- Load carrier of a trolley that a classroom robot pushes; it holds 100 g on a flat area of at least 60 × 55.
- Datum: middle of the wheel axle, x rearward, z up, mm.
- Wheels: bore 10.4, 4 wide, 48.6 across, middle planes y ±41.3. They turn freely and go on without hardware.
- Two push links: their flat arms, inner faces at y ±35.3, pivot on the robot at x 98, z 0, and swing 20° up and 5° down with the tray. Their round shanks, 7 across, run inward at x 49, z 0. From y ±23 each has a tenon 12 long, with upright flats 4.2 apart and a cross pilot for a 2 mm screw at y ±17. The tray must not turn on them.
- The robot's face starts at x 81.5.
- A hand presses with 50 N at x 25: 19 N reaches each wheel, and each link takes 0.31 N·m of twist.
- Indoors; 3,000 a year.

Wheels that go on without hardware suggest pins moulded with the tray, so tray, hub pins and link sockets are one ABS piece. The tray is 77 × 69.5 × 7.6, with a 3 mm rim round a recess 4.2 deep. A round bar on two arms closes its rear.

Each hub pin is 10 across with a head 11 high, split by a level slot. The slot runs on under the tray to y 26, so the lower prong is long enough to spring as the wheel clicks over. A collar leaves the wheel 0.25 of play on each side.

That prong also carries the wheel. Its root, two ribs 2.5 thick and 3.8 high, has a modulus of 11.8 mm³: 19 × 15.3/11.8 gives about 25 MPa, to be proved by test.

The sockets are flatted to match the tenons, with 0.05 play a side and 1.6 walls. One screw from below holds each link. Slides from both sides form slots and sockets.

The part in FreeCAD (millimetres):

```python
"""Tray. One moulding with its bar, its two hub pins and the sockets of the links. Its underside lies on z = 0 and its middle on x = 0, so the brief's datum, the axle, is at x -24.9, z -4.1. The constants ending in _X and _Z count from the middle of the robot's body, on the floor."""

import math
import FreeCAD as App
import Part
from FreeCAD import Vector

SIDES = (-1, 1)  # left, right
FIT = 0.2  # the core of a socket's bore starts so far outside its mouth
SNUG = 0.1  # the hub pins start, and their ribs end, so far inside the tray's side; the ribs are thinner by it too
DRAFT, SLIGHT_DRAFT = 1, 0.5  # degrees; the tray's front and sides, the ribs, the slots and the bores take the slight one
LEAN = math.tan(math.radians(SLIGHT_DRAFT))
CLEAR_D = 2.4
HITCH_X, LINK_L, LINK_Z = -22.2, 49, 24.3
LINK_Y = 38.7
LINK_T = 3.4
KNEE_X = HITCH_X - LINK_L
SHANK_D = 7
TENON_T = 4.2
TENON_L = 12
TENON_PLAY = 0.05
SOCKET_Y, SOCKET_WALL = 23, 1.6  # the socket for a link's tenon under the tray, with a screw from below
SOCKET_DROP = SHANK_D / 2 + SOCKET_WALL
SADDLE_H = 0.3  # ahead of the socket's mouth the tray's underside is ramped, as draft for the slide
TRAY_X, TRAY_Z = -95.3, 28.4
TRAY_L, TRAY_W, TRAY_H, TRAY_RIM, TRAY_DEPTH = 77, 69.5, 7.6, 3, 4.2
BAR_D, BAR_BEHIND, BAR_SUNK = 3.9, 9.2, 1.75
TROLLEY_X, TROLLEY_Y, TROLLEY_D, TROLLEY_W = -120.2, 41.3, 48.6, 4
TROLLEY_Z = TROLLEY_D / 2
HUB_COLLAR_D = 12
CAP_D, CAP_T, CAP_LEAD, CAP_SLOT = 11, 1.5, 1, 3.2
HUB_PIN_D = 10
PRONG_ROOT_Y = 26  # the slot runs on so far under the tray, and frees the lower prong
AXLE_RIB_T, AXLE_RIB_GAP, AXLE_RIB_DROP, AXLE_RIB_Y = 2.6, 2, 5.2, (10, 22)  # two ribs carry each hub pin, and slope away between these y
END_PLAY = 0.25  # each side of a trolley wheel
CAP_Y = TROLLEY_Y + TROLLEY_W / 2 + END_PLAY + CAP_T


def drafted(length, width, low, high, true_at):
    """A rectangle drawn up from low to high, true to size at the height true_at. It narrows as it rises."""
    (x1, y1), (x2, y2) = [(length / 2 - (z - true_at) * LEAN, width / 2 - (z - true_at) * LEAN) for z in (low, high)]
    wedge = Part.makeWedge(-x1, low, -y1, -y2, -x2, x1, high, y1, y2, x2)  # it rises along y
    return wedge.rotated(Vector(0, 0, 0), Vector(1, 0, 0), 90)


def rib(length, width, height, x, y):
    """A rib or post hanging from z = 0, with draft, true to size at its lower end."""
    place = App.Placement(Vector(x, y, 0), App.Rotation(Vector(1, 0, 0), 180))
    return drafted(length, width, 0, height, height).transformed(place.toMatrix())


def rounded(length, width, corner, z):
    """A rectangular wire with rounded corners, round the z axis at the height z."""
    a, b = length / 2 - corner, width / 2 - corner
    centres = [Vector(a, b, z), Vector(-a, b, z), Vector(-a, -b, z), Vector(a, -b, z)]
    arcs = [Part.makeCircle(corner, c, Vector(0, 0, 1), 90 * i, 90 * (i + 1)) for i, c in enumerate(centres)]
    edges = []
    for i, arc in enumerate(arcs):
        following = arcs[(i + 1) % 4]
        edges += [arc, Part.makeLine(arc.Vertexes[-1].Point, following.Vertexes[0].Point)]
    return Part.Wire(edges)


def outward(side, x, y, z):
    """On the left or right side, with its z pointing away from the robot."""
    return App.Placement(Vector(x, side * y, z), App.Rotation(Vector(1, 0, 0), -90 * side))


def inward(side, x, y, z):
    return App.Placement(Vector(x, side * y, z), App.Rotation(Vector(1, 0, 0), 90 * side))


def prism(points, x, half):
    """An outline of (y, z) points, drawn out by half to each side of x."""
    corners = [Vector(x - half, y, z) for y, z in points]
    return Part.Face(Part.makePolygon(corners + corners[:1])).extrude(Vector(2 * half, 0, 0))


def mirrored(shape):
    return shape.mirror(Vector(0, 0, 0), Vector(0, 1, 0))


def socket_core():
    """The bore of the right side's socket, for the flatted end of a link's shank with play."""
    radius = SHANK_D / 2 - (LINK_Y - LINK_T - SOCKET_Y) * LEAN + TENON_PLAY
    low, high = -FIT, TENON_L + 1
    core = Part.makeCone(radius - low * LEAN, radius - high * LEAN, high - low, Vector(0, 0, low))
    core = core.common(drafted(TENON_T + 2 * TENON_PLAY, 2 * SHANK_D, low, high, 0))
    return core.transformed(inward(1, knee[0], SOCKET_Y, knee[1]).toMatrix())


def slot_core(reach):
    """The hub pin's slot, on the right side and out to y = reach."""
    half = CAP_SLOT / 2 - (CAP_Y - PRONG_ROOT_Y) * LEAN
    mouth = half + (reach - PRONG_ROOT_Y) * LEAN
    z = axle[1]
    slot = prism([(PRONG_ROOT_Y, z - half), (reach, z - mouth), (reach, z + mouth), (PRONG_ROOT_Y, z + half)],
                 axle[0], HUB_COLLAR_D / 2 + 2)
    return slot.makeFillet(1, [e for e in slot.Edges
                               if e.CenterOfMass.y < PRONG_ROOT_Y + 0.01 and e.Length > HUB_COLLAR_D])


def hub_pin():
    """Along z from the tray's side, before it is slotted. The wheel runs between its collar and its head; each half of the head is a segment that just passes the wheel's bore."""
    side, radius = TRAY_W / 2 - SNUG, HUB_PIN_D / 2
    collar = Part.makeCylinder(HUB_COLLAR_D / 2, TROLLEY_Y - TROLLEY_W / 2 - END_PLAY - side)
    collar = collar.makeChamfer(0.3, [e for e in collar.Edges if e.BoundBox.ZMin > 1])
    pin = collar.fuse(Part.makeCylinder(radius, CAP_Y - CAP_T - side)).removeSplitter()
    head = []
    for s in SIDES:
        y = s * (CAP_D / 2 - radius)
        head.append(Part.makeCylinder(radius, CAP_T - CAP_LEAD, Vector(0, y, CAP_Y - CAP_T - side)))
        head.append(Part.makeCone(radius, radius - CAP_LEAD, CAP_LEAD, Vector(0, y, CAP_Y - CAP_LEAD - side)))
    return pin.multiFuse(head).removeSplitter()


bar, slope = (TRAY_L / 2 + BAR_BEHIND, TRAY_H - BAR_SUNK), math.tan(math.radians(DRAFT))
axle, knee = (TROLLEY_X - TRAY_X, TROLLEY_Z - TRAY_Z), (KNEE_X - TRAY_X, LINK_Z - TRAY_Z)
rib_h, socket_h, socket_w = AXLE_RIB_DROP - axle[1], SOCKET_DROP - knee[1], TENON_T + 2 * SOCKET_WALL

# the rim runs on into the arms of the bar
outline = drafted(TRAY_L + 2 * BAR_BEHIND, TRAY_W, 0, TRAY_H, 0).translated(Vector(BAR_BEHIND, 0, 0))

length, width, inset = TRAY_L - 2 * TRAY_RIM, TRAY_W - 2 * TRAY_RIM, TRAY_DEPTH * slope
recess = Part.makeLoft([
    rounded(length - 2 * inset, width - 2 * inset, 0.5 - inset, TRAY_H - TRAY_DEPTH),
    rounded(length, width, 0.5, TRAY_H),
], True, True)

# the axle ribs of the right side
run = AXLE_RIB_Y[1] - AXLE_RIB_Y[0]
below = prism([(AXLE_RIB_Y[0] - run, rib_h), (AXLE_RIB_Y[0] + 2 * run, -2 * rib_h), (AXLE_RIB_Y[0] - run, -2 * rib_h)],
              axle[0], HUB_COLLAR_D)
axle_ribs = []
for s in SIDES:
    axle_rib = rib(AXLE_RIB_T - SNUG, TRAY_W / 2 - AXLE_RIB_Y[0], rib_h,
                   axle[0] + s * (AXLE_RIB_GAP + AXLE_RIB_T) / 2, (AXLE_RIB_Y[0] + TRAY_W / 2) / 2 - SNUG)
    axle_ribs.append(axle_rib.cut(below))

# the socket of the right side
socket = rib(socket_w, TENON_L, socket_h, knee[0], SOCKET_Y - TENON_L / 2 - socket_h * LEAN)
socket = socket.makeFillet(1.5, [e for e in socket.Edges
                                 if e.CenterOfMass.z < -socket_h + 0.01 and e.Length > socket_w + 1])
socket = socket.cut(Part.makeCylinder(CLEAR_D / 2, SOCKET_DROP, Vector(knee[0], SOCKET_Y - TENON_L / 2, -socket_h)))
saddle = prism([(SOCKET_Y - 1, 0), (SOCKET_Y - 1, -SADDLE_H), (SOCKET_Y, -SADDLE_H), (TRAY_W / 2, 0)],
               knee[0], socket_w / 2)
socket = socket.fuse(saddle).removeSplitter()
socket = socket.cut(socket_core())

y = -TRAY_W / 2 - 1
tray = Part.Face(Part.makePolygon([
    Vector(-TRAY_L / 2 - 1, y, 0),
    Vector(TRAY_L / 2 - TRAY_H * slope, y, 0),
    Vector(TRAY_L / 2, y, TRAY_H),
    Vector(-TRAY_L / 2 - 1, y, TRAY_H),
    Vector(-TRAY_L / 2 - 1, y, 0),
])).extrude(Vector(0, TRAY_W + 2, 0))

# arms for the bar
y, root = TRAY_W / 2 - TRAY_RIM, TRAY_L / 2 - BAR_BEHIND
low, high = bar[1] - BAR_D / 2, bar[1] + BAR_D / 2
arm = Part.Face(Part.Wire([
    Part.makeLine(Vector(root, y, low), Vector(bar[0], y, low)),
    Part.Arc(Vector(bar[0], y, low), Vector(bar[0] + BAR_D / 2, y, bar[1]), Vector(bar[0], y, high)).toShape(),
    Part.makeLine(Vector(bar[0], y, high), Vector(root, y, high)),
    Part.makeLine(Vector(root, y, high), Vector(root, y, low)),
])).extrude(Vector(0, TRAY_RIM + 1, 0))
rod = Part.makeCylinder(BAR_D / 2, TRAY_W - 2 * TRAY_RIM, Vector(bar[0], -y, bar[1]), Vector(0, 1, 0))

tray = tray.multiFuse([arm, mirrored(arm)]).removeSplitter()
tray = tray.fuse(rod).removeSplitter()
tray = tray.common(outline).removeSplitter()
tray = tray.cut(recess).removeSplitter()
pin = hub_pin()
tray = tray.multiFuse([pin.transformed(outward(s, axle[0], TRAY_W / 2 - SNUG, axle[1]).toMatrix())
                       for s in SIDES]).removeSplitter()
under = axle_ribs + [socket]
tray = tray.multiFuse(under + [mirrored(shape) for shape in under]).removeSplitter()
slot = slot_core(CAP_Y + 1)
tray = tray.cut(slot).cut(mirrored(slot))

result = tray.removeSplitter()
Part.show(result)
```
